Inside a thin steel cup, six screws fix the cup's boss to a turning flange. I need the part between the screw heads and the boss, which also centres the cup on the flange.

Measure from the boss's inner face, positive toward the flange. The boss is 2.5 mm thick and 32 mm across, with a 16 mm H6 bore. Outside 32 mm it becomes a diaphragm, 0.5 mm thick at the boss and thinning to 0.25 mm at 44 mm across, that flexes all the time and must not be nicked. The flange continues the 16 mm bore to 5 mm.

The M4 × 10 screws sit on a 24 mm circle from 0° and need at least 5 mm in the flange. They pull about 5 kN each. Between them, at 30°, 150°, 210° and 330°, a reamer and 4 mm dowels must pass from inside. A shaft's end turns at -8.

It works in grease. Make 1,200 a year.

The piece is a flat ring with a spigot. The spigot is 15.99 mm in diameter and 4.7 mm long, so it passes through the 2.5 mm boss and enters the flange by 2.2 mm, which puts both on one centre. Spigot and clamping face are turned in one chucking to keep them square.

The ring is 2.5 mm thick. With that, a 10 mm screw reaches exactly 5 mm into the flange, and its 4 mm head stays 1.5 mm clear of the turning shaft.

Its outside matches the boss at 32 mm, but the edge toward the cup is rounded by 1 mm, so the flexing diaphragm lifts away from a curve and not a corner.

All ten holes are 4.5 mm, which lets screws, reamer and dowels through. The dowels drive the cup and not this ring, so plain C45, blackened, is enough.

CAD program (CadQuery, mm):

```python
"""Clamp ring. Centres the cup on the flange; its round edge spares the diaphragm. Reamer and dowels pass through it."""

import math
import cadquery as cq

EDGE = 0.3
PILOT_PLAY = 0.01  # comes off the spigot, which is so drawn in the middle of its band: 15.99 js6, or 15.9845 to 15.9955
CLEARANCE = {3: 3.4, 4: 4.5}  # ISO 273 medium
CENTRING_D = 16
BOSS_D = 32
CUP_PCD = 24
CUP_SCREWS = 6
CUP_DOWEL_ANGLES = (30, 150, 210, 330)
CLAMP_T, CLAMP_BORE, CLAMP_SPIGOT_H, CLAMP_EDGE_R = 2.5, 13.5, 4.7, 1


def polar(d, angle):
    return (d / 2 * math.cos(math.radians(angle)), d / 2 * math.sin(math.radians(angle)))


def bolt_circle(d, count, first=0):
    return [polar(d, first + 360 * k / count) for k in range(count)]


CUP_SPOTS = bolt_circle(CUP_PCD, CUP_SCREWS)
CUP_DOWEL_SPOTS = [polar(CUP_PCD, angle) for angle in CUP_DOWEL_ANGLES]


def clamp_ring_section():
    """Half of the turned section in XZ."""
    bore, boss, spigot = CLAMP_BORE / 2, BOSS_D / 2, (CENTRING_D - PILOT_PLAY) / 2
    return (
        cq.Workplane("XZ")
        .moveTo(bore + EDGE, -CLAMP_T)
        .lineTo(boss - EDGE, -CLAMP_T)
        .lineTo(boss, -CLAMP_T + EDGE)
        .lineTo(boss, -CLAMP_EDGE_R)
        .tangentArcPoint((boss - CLAMP_EDGE_R, 0), relative=False)
        .lineTo(spigot, 0)
        .lineTo(spigot, CLAMP_SPIGOT_H - EDGE)
        .lineTo(spigot - EDGE, CLAMP_SPIGOT_H)
        .lineTo(bore + EDGE, CLAMP_SPIGOT_H)
        .lineTo(bore, CLAMP_SPIGOT_H - EDGE)
        .lineTo(bore, -CLAMP_T + EDGE)
        .close()
    )


ring = clamp_ring_section().revolve(360, (0, 0, 0), (0, 1, 0))
ring = (
    ring.copyWorkplane(cq.Workplane("XY"))
    .pushPoints(CUP_SPOTS + CUP_DOWEL_SPOTS)
    .hole(CLEARANCE[4])
)

result = ring
```
